We need the clockwise propeller (seen from above) for a ducted toy quadcopter of 176 g. Two of its four rotors turn this way, which makes 200,000 a year.

Datum: the motor's axis, with z = 0 on the flat top of its 18.4 mm bell. A 1.5 mm shaft stands 6.6 mm above that face. The bell has two M1.6 threads, 5.2 mm either side of the axis and 1.6 mm deep; our screws are 3 mm long with 3.2 mm heads. The duct's bore is 79.8 mm at z −1 and widens upward to its lip at z 8. The propeller must stay below the lip.

It lifts 0.43 N at about 10,500 rpm in hover, and 0.77 N at 14,000 rpm with 7.8 mN m at full power. Beginners will hit things with it, so it has to be tough and cheap, and quick to change.

Lift at modest speed in a tight ring calls for much blade area: four blades, 75.9 mm over the tips, with a chord of up to 15.6 mm. The blade angle falls from 38° at the root to 18° at the tip, as the blade's speed rises outward.

They are injection moulded in PA6, which is tough and fills thin sections. The aerofoil is 1.4 mm thick at the root and 0.8 at the tip, and its trailing edge stops at 0.5 mm so that the mould fills. At 14,000 rpm an even blade would see ρω²R²/2 = 1.8 MPa. The root is a third of the widest chord, so the pull there stays under 6 MPa, which is low for nylon; bending by the lift comes on top.

The 6.8 mm hub centres on the shaft with a 1.48 mm push-fit bore. Two screws through 1.4 mm ears carry the torque and use the full 1.6 mm of thread. The ears lie midway between blades, where a driver reaches them. Two blind holes core out the hub.

The part in CadQuery (millimetres):

```python
"""Propeller CW."""

from math import cos, radians, sin, sqrt, tan
import cadquery as cq

WALL = 1.2
DRAFT = 1
BOSS_DRAFT = 0.5
MOTOR_SCREW = dict(d=1.6, head=(3.2, 1.3), pitch=0.35, clear=1.9)
SHAFT_D = 1.5
HUB_D, HUB_H, EAR_X, EAR_R, EAR_H = 10, 6.8, 5.2, 1.95, 1.4
HUB_BORE = SHAFT_D - 0.02  # a push fit
BLADES, BLADE_Z = 4, 3.3
TRAILING_EDGE = 0.5  # the aerofoil runs out to the least land that the mould fills
BLADE_ROWS = [  # radius, chord, angle, thickness
    (3.9, 5.0, 38, 1.4), (6.5, 6.4, 34, 1.4), (10, 10.2, 29, 1.3), (14, 14.0, 25, 1.3), (18.5, 15.6, 23, 1.3),
    (23.5, 15.2, 21, 1.2), (29, 13.4, 20, 1.2), (34, 11.4, 19, 1.1), (36.6, 10.0, 18, 1.0), (37.8, 7.0, 18, 0.8),
]
FOIL_STATIONS = (0, 0.03, 0.12, 0.3, 0.6, 1)  # along the chord, from the nose
BLADE_CAMBER = 0.03
EAR_ANGLE = 180 / BLADES


def polar(r, angle):
    return r * cos(radians(angle)), r * sin(radians(angle))


def post(at, d, z0, z1, draft=BOSS_DRAFT):
    """A round boss or core pin from z0 to z1: d across at its tip z1, thicker toward its root."""
    height = abs(z1 - z0)
    root = d / 2 + height * tan(radians(draft))
    base, up = cq.Vector(*at, z0), cq.Vector(0, 0, 1 if z1 > z0 else -1)
    if draft:
        solid = cq.Solid.makeCone(root, d / 2, height, base, up)
    else:
        solid = cq.Solid.makeCylinder(d / 2, height, base, up)
    return cq.Workplane(obj=solid)


def foil_point(row, along, side):
    """On a section's back (side 1) or face (-1), at that share of the chord from the nose; NACA four-digit thickness."""
    _, chord, angle, thick = row
    lift = 4 * BLADE_CAMBER * chord * (along * (1 - along) - 1 / 8)
    half = 5 * (0.2969 * sqrt(along) - 0.126 * along - 0.3516 * along ** 2 + 0.2843 * along ** 3 - 0.1036 * along ** 4)
    lift += side * (half * (thick - 0.3 * TRAILING_EDGE) + along * TRAILING_EDGE / 2) / cos(radians(angle))
    ahead = (0.5 - along) * chord
    return ahead * cos(radians(angle)), ahead * sin(radians(angle)) + lift


def blade():
    sections = []
    for row in BLADE_ROWS:
        back, face = ([foil_point(row, along, side) for along in FOIL_STATIONS] for side in (1, -1))
        section = cq.Workplane("YZ", origin=(row[0], 0, BLADE_Z)).spline(back[::-1] + face[1:]).close()
        sections.append(section.val())
    return cq.Workplane(obj=cq.Solid.makeLoft(sections))


def propeller():
    """Turns anticlockwise seen from above. The screw ears lie midway between blades."""
    ears = [polar(EAR_X, EAR_ANGLE + 180 * k) for k in (0, 1)]
    prop = post((0, 0), HUB_D - 0.2, 0, HUB_H, DRAFT).faces(">Z").edges().chamfer(0.3)
    foil = blade()
    for k in range(BLADES):
        prop = prop.union(foil.rotate((0, 0, 0), (0, 0, 1), 360 / BLADES * k))
    for ear in ears:
        prop = prop.cut(post(ear, 2 * EAR_R, HUB_H + 1, EAR_H, DRAFT))
    for ear in ears:
        prop = prop.union(post(ear, 2 * EAR_R - 0.2, 0, EAR_H, DRAFT))
    for ear in ears:
        prop = prop.cut(post(ear, MOTOR_SCREW["clear"], 0, EAR_H, 0))
    prop = prop.cut(post((0, 0), HUB_BORE, 0, HUB_H, 0)).cut(post((0, 0), HUB_BORE, -0.05, 0.3, 45))
    for k in (0, 1):
        prop = prop.cut(post(polar(2.85, EAR_ANGLE + 90 + 180 * k), 2, 0, HUB_H - WALL))  # coring
    return prop


result = propeller().mirror("XZ")
```
